We need the front wall and floor of a tracked mower's rear electrics box, 400 a year. Measure x rearward from the roller axle, y from the middle, z from the ground.

- Wall front: x 345. Floor underside: z 275.
- Side plates: inner faces y ±296, 4 mm thick, slots 15.4 × 3.4 at x 430, z 276.5. Each side brings 145 N m in the wall's plane.
- Cover: inner faces z 554.5 and x 507.5. M6 screws at x 359, y ±92, ±274; and z 289, y 0, ±276.
- M32 glands (y, z): ±148, ±210, ±266 at 505; ±268 at 328.
- Controller: M6, 220 × 84 about (0, 496).
- Relay board: six 4.2 mm posts, y 0, ±79, z 307 and 405.
- M5 pairs, 66 apart: across at (±140, 330), upright at (±212, 345).
- M3 pairs: across, 60 apart, at (160, 418); upright, 56 apart, at (-262, 420), (-160, 410), (-125, 410).

Splashed from the front.

One folded sheet can be wall, floor and both cover ledges, which leaves no seam between wall and floor to seal. I use 2 mm S235, laser-cut with all its holes and bent three times at 2 mm inside radius.

The side load acts in the plane of the wall, where the sheet is deep. On the full 280 × 2 mm section, 145 N m gives about 145,000 / 26,100 = 6 MPa. The holes raise that locally, with plenty in hand.

The ledges are 27 mm deep, at the top of the wall and the back of the floor. They carry 8.7 mm holes for pressed-in M6 nuts, since 2 mm of sheet is too thin for a good M6 thread. The M5 units get pressed-in nuts too. The eight M3 holes are cut at 2.5 mm and tapped M3, which gives four turns in the sheet; cut at the thread's full 3 mm, they would give a screw no grip.

A 15 mm tenon on each end of the floor enters the side plate's slot by 3.5 mm. The slot is 1.4 mm higher than the tenon, so the floor is held down on the slot's lower edge for welding, and then lies within 0.2 mm of its height. The tenon stops short of the outer face, which leaves room for the weld. The gland holes are 32.2 mm.

CAD program (CadQuery, mm):

```python
"""Bulkhead. Front wall and floor of the rear box, with a ledge at each end for the cover."""

import cadquery as cq

SIDES = (-1, 1)  # left, right
HALF = 300
PLATE = 4
COVER = 1.5
INSIDE = HALF - PLATE
TAIL = 509
TOP = 556
BULKHEAD_X, BULKHEAD_T, TRAY_Z, LEDGE = 345, 2, 275, 27
TENON_L = 15
TENON_SHORT = 0.5
TRAY_TENON = 430
TOP_SCREW_X, TOP_SCREWS = 359, (-274, -92, 92, 274)
BACK_SCREW_Z, BACK_SCREWS = 289, (-276, 0, 276)
CLEAR = {3: 3.4, 4: 4.5, 5: 5.5, 6: 6.6, 8: 9, 10: 11}
CLINCH = {5: (6.4, 8.7, 2), 6: (8.7, 11, 4)}  # self-clinching nuts: hole, body and its height
CONTROLLER, CONTROLLER_SCREWS = (0, 496), (220, 84)
BOARD = (0, 356)
BOARD_HOLES = [(x, s * 49) for x in (-79, 0, 79) for s in SIDES]
CONTACTOR = (-140, 330)
STARTER_FUSE = (-212, 345)
MINUS_POST = (212, 345)
SOLENOID = (140, 330)
UNIT_SCREWS = 66
CHARGE_FUSE, BOARD_FUSE, LIFT_BREAKER, HOLDER_SCREWS = (-262, 420), (-160, 410), (-125, 410), 56
RECEIVER, RECEIVER_SCREWS = (160, 418), 60
GLAND_D = 32
GLAND_Z, HARNESS_Y, MOTOR_LEAD_Y, DECK_LEAD_Y, BATTERY_GLAND = 505, 266, 210, 148, (268, 328)
GLANDS = [(s * y, z) for y, z in ((HARNESS_Y, GLAND_Z), (MOTOR_LEAD_Y, GLAND_Z), (DECK_LEAD_Y, GLAND_Z), BATTERY_GLAND) for s in SIDES]


def grid(centre, across, high):
    return [(centre[0] + i * across / 2, centre[1] + k * high / 2) for i in SIDES for k in SIDES]


def pair(centre, apart, upright=False):
    return [(centre[0] + i * apart / 2 * (not upright), centre[1] + i * apart / 2 * upright) for i in SIDES]


def moved(place, by):
    return place[0] + by[0], place[1] + by[1]


UNIT_HOLES = pair(CONTACTOR, UNIT_SCREWS) + pair(STARTER_FUSE, UNIT_SCREWS, True) + pair(MINUS_POST, UNIT_SCREWS, True) + pair(SOLENOID, UNIT_SCREWS)
SMALL_HOLES = pair(RECEIVER, RECEIVER_SCREWS) + [hole for place in (CHARGE_FUSE, BOARD_FUSE, LIFT_BREAKER) for hole in pair(place, HOLDER_SCREWS, True)]
BOARD_POSTS = [moved(BOARD, place) for place in BOARD_HOLES]

back, top, t = TAIL - COVER, TOP - COVER, BULKHEAD_T

# a rounded tube, opened at the top rear to leave the wall, the floor and the two ledges
bulkhead = (
    cq.Workplane("XY", origin=(BULKHEAD_X, 0, TRAY_Z))
    .box(back - BULKHEAD_X, 2 * INSIDE, top - TRAY_Z, centered=(False, True, False))
    .edges("|Y").fillet(2 * t)
    .faces("<Y or >Y").shell(-t)
    .cut(
        cq.Workplane("XY", origin=(BULKHEAD_X + LEDGE, 0, TRAY_Z + LEDGE))
        .box(TAIL - BULKHEAD_X, 2 * HALF, TOP - TRAY_Z, centered=(False, True, False))
    )
)

tenons = (
    cq.Workplane("XY", origin=(TRAY_TENON, 0, TRAY_Z))
    .box(TENON_L, 2 * (HALF - TENON_SHORT), t, centered=(True, True, False))
)
bulkhead = bulkhead.union(tenons)

for places, diameter in ((GLANDS, GLAND_D + 0.2), (grid(CONTROLLER, *CONTROLLER_SCREWS), CLEAR[6]), (BOARD_POSTS, 4.2),
                         (UNIT_HOLES, CLINCH[5][0]), (SMALL_HOLES, 2.5)):  # the small holes are tapped M3
    bulkhead = bulkhead.cut(
        cq.Workplane("YZ", origin=(BULKHEAD_X, 0, 0)).pushPoints(places).circle(diameter / 2).extrude(t)
    )

top_holes = (
    cq.Workplane("XY", origin=(0, 0, top))
    .pushPoints([(TOP_SCREW_X, y) for y in TOP_SCREWS])
    .circle(CLINCH[6][0] / 2)
    .extrude(-t)
)
back_holes = (
    cq.Workplane("YZ", origin=(back, 0, 0))
    .pushPoints([(y, BACK_SCREW_Z) for y in BACK_SCREWS])
    .circle(CLINCH[6][0] / 2)
    .extrude(-t)
)
bulkhead = bulkhead.cut(top_holes).cut(back_holes)

result = bulkhead
```
